This is the link between knuckle and fingertip in a prosthetic finger. Datum is the knuckle pin: 3 mm, in a slot 10 mm wide that clears a 6.6 mm radius. A wall stands 2 mm behind the pin, from 6.6 to 11 mm above it, and the open link must come to rest on it 18° below straight.

The fingertip turns on a 5 mm barrel 28 mm ahead, in a fork 10 mm wide. Its stop face, 5 mm ahead of the barrel and from 4.3 mm above it, has to hold it at straight.

Two 2 mm lines pass through to the fingertip: an elastic one above the pins, 4 N, which needs at least a 4.5 mm lever, and a closing one below them, up to 65 N.

Worst load: 50 N pushing the open fingertip backward, 54 mm beyond the barrel. We build 80 a year.

The push makes 50 × 82 = 4100 N mm at the knuckle. A horn, 6 mm wide and 9.6 mm high, takes it on the wall at a mean height of 8.1 mm: 506 N, or 28 MPa. It leans back 18° to meet the wall flat and stands on a heel as wide as the link.

The link is ABS, printed solid on its side. The layers then run from the body up through the horn, so the push doesn't peel them apart.

At 9.4 mm wide it has 0.3 mm of play each side in slot and fork. A nose 5 mm beyond the barrel stops the fingertip at straight. Round each pin the lines run in a groove on a hub of 4.5 mm radius set 1 mm low, which puts the elastic's centre 4.5 mm above the pin. Between the pins a keel, 7.4 mm wide, carries the closing line in a tunnel with rounded mouths.

CAD program (build123d, mm):

```python
"""Finger phalanx."""

from math import cos, radians, sin, tan
from build123d import *

BARREL_HOLE = 5.3
LEAD_IN = 0.4  # at the mouths of the bores
CORD_HOLE = 2.6
LIP_R = 5  # each lip that a cord turns round, so that the cord bends on three diameters
PHALANX_L = 28
PHALANX_W = 9.4
PHALANX_R = 6.3
PHALANX_TOP = 7
NOSE_L = 5  # the shoulder that stops the fingertip at straight
HORN_W, HORN_L, HORN_TOP, HORN_R = 6, 7, 9.6, 3
HEEL_R = 0.8  # a finger's horn leans back, and stands on a heel as wide as the link, with this radius at its root
HUB_R, HUB_Z = 4.5, -1  # both cords run in a groove round each pin, on a hub that keeps the elastic's lever at 4.5 mm or more
ELASTIC_Z = HUB_Z + HUB_R + CORD_HOLE / 2
GROOVE_FLOOR = -3.9  # between hub and keel, so that the closed fingertip doesn't pinch the tendon
KEEL_W, KEEL_Z, TUNNEL_Z, KEEL_FLARES = 7.4, -9.8, -6.2, (40, 30)
KEEL_REAR, KEEL_FRONT = 10.5, 8.5  # from the nearer pin
WALL_FRONT = 2
KNUCKLE_STOP = 18
PIN_HOLE = 3.3
ALONG_X = Rot(0, 90, 0)
ABOVE = (Align.CENTER, Align.CENTER, Align.MIN)


def mouths(part, *diameters):
    """The round edges at which bores of these diameters leave flat faces."""
    return part.edges().filter_by(GeomType.CIRCLE).filter_by(lambda e: e.is_closed and any(abs(2 * e.radius - d) < 0.01 for d in diameters))


def bell_hole(start, end, flares, beyond=0.1, bore=CORD_HOLE):
    """The room for a cord from start to end. Each mouth is rounded out through the angle of its flare, and runs on as a cone."""
    along = Vector(end) - Vector(start)
    with BuildPart(mode=Mode.PRIVATE) as hole:
        with BuildSketch(Plane.XZ):
            with BuildLine():
                throats, ends = [], []
                for z, out, flare in zip((0, along.length), (-1, 1), map(radians, flares)):
                    throat = (bore / 2, z - out * LIP_R * sin(flare))
                    mouth = (bore / 2 + LIP_R * (1 - cos(flare)), z)
                    if flare:
                        TangentArc(throat, mouth, tangent=(0, out))
                    Polyline(mouth, (mouth[0] + beyond * tan(flare), z + out * beyond), (0, z + out * beyond))
                    throats.append(throat)
                    ends.append((0, z + out * beyond))
                Line(*throats)
                Line(*ends)
            make_face()
        revolve(axis=Axis.Z)
    return Plane(start, z_dir=along) * hole.part


length = PHALANX_L
rear_hole = PIN_HOLE
stop = KNUCKLE_STOP
horn_w = HORN_W

with BuildPart() as link:
    with BuildSketch(Plane.YZ):
        Rectangle(length + NOSE_L, PHALANX_TOP, align=(Align.MAX, Align.MIN))
        SlotCenterPoint((-length / 2, 0), (0, 0), 2 * PHALANX_R)
    extrude(amount=PHALANX_W / 2, both=True)
    with Locations((0, -KEEL_REAR, 0)):
        Box(KEEL_W, length - KEEL_REAR - KEEL_FRONT, -KEEL_Z, align=(Align.CENTER, Align.MAX, Align.MAX))
    # horn: its back meets the palm's wall when the digit is open
    with BuildSketch(Plane.YZ.rotated((-stop, 0, 0))) as horn:
        with Locations((WALL_FRONT, 0)):
            Rectangle(HORN_L, HORN_TOP, align=(Align.MAX, Align.MIN))
        fillet(horn.vertices().group_by(Axis.X)[0].sort_by(Axis.Y)[-1], HORN_R)
    extrude(amount=horn_w / 2, both=True)
    if stop:
        with BuildSketch(Plane.YZ) as heel:
            Rectangle(PHALANX_R, PHALANX_TOP, align=(Align.MIN, Align.MIN))
            with Locations(Rot(0, 0, -stop) * Pos(WALL_FRONT, 0)):
                Rectangle(PHALANX_R, 2 * HORN_TOP, align=(Align.MIN, Align.CENTER), mode=Mode.SUBTRACT)
            Circle(PHALANX_R)
            fillet(heel.vertices().filter_by_position(Axis.Y, HUB_R, PHALANX_R).sort_by(Axis.X)[-1], HEEL_R)
        extrude(amount=PHALANX_W / 2, both=True)
    with Locations(Pos(PHALANX_W / 2, 0, 0) * ALONG_X):
        Hole(rear_hole / 2)
    with Locations(Pos(PHALANX_W / 2, -length, 0) * ALONG_X):
        Hole(BARREL_HOLE / 2)
    chamfer(mouths(link, rear_hole, BARREL_HOLE), LEAD_IN)
    # both cords lie in a groove round each pin, and in a tunnel between
    with BuildSketch(Plane.YZ):
        roof = ELASTIC_Z + CORD_HOLE / 2
        for end, out in ((Rot(0, 0, -stop) * Pos(0, ELASTIC_Z if stop else roof), Align.MIN), (Pos(-length, roof), Align.MAX)):
            with Locations(end):
                Rectangle(2 * PHALANX_R, 3 * PHALANX_R, align=(out, Align.MAX))
        for y, reach, out in ((0, KEEL_REAR, Align.MAX), (-length, KEEL_FRONT, Align.MIN)):
            with Locations((y, GROOVE_FLOOR)):
                Rectangle(reach, PHALANX_R, align=(out, Align.MAX))
        with Locations((0, HUB_Z), (-length, HUB_Z)):
            Circle(HUB_R, mode=Mode.SUBTRACT)
    extrude(amount=CORD_HOLE / 2, both=True, mode=Mode.SUBTRACT)
    with Locations(Pos(0, WALL_FRONT, ELASTIC_Z) * Rot(90, 0, 0)):
        Cylinder(CORD_HOLE / 2, length + 2 * WALL_FRONT, align=ABOVE, mode=Mode.SUBTRACT)
    if stop:
        # under the heel the groove's roof is round
        with Locations(Rot(-stop, 0, 0) * Pos(0, 0, ELASTIC_Z) * Rot(-90, 0, 0)):
            Cylinder(CORD_HOLE / 2, PHALANX_R, align=ABOVE, mode=Mode.SUBTRACT)
    add(bell_hole((0, -KEEL_REAR, TUNNEL_Z), (0, KEEL_FRONT - length, TUNNEL_Z), KEEL_FLARES), mode=Mode.SUBTRACT)

result = link.part
```
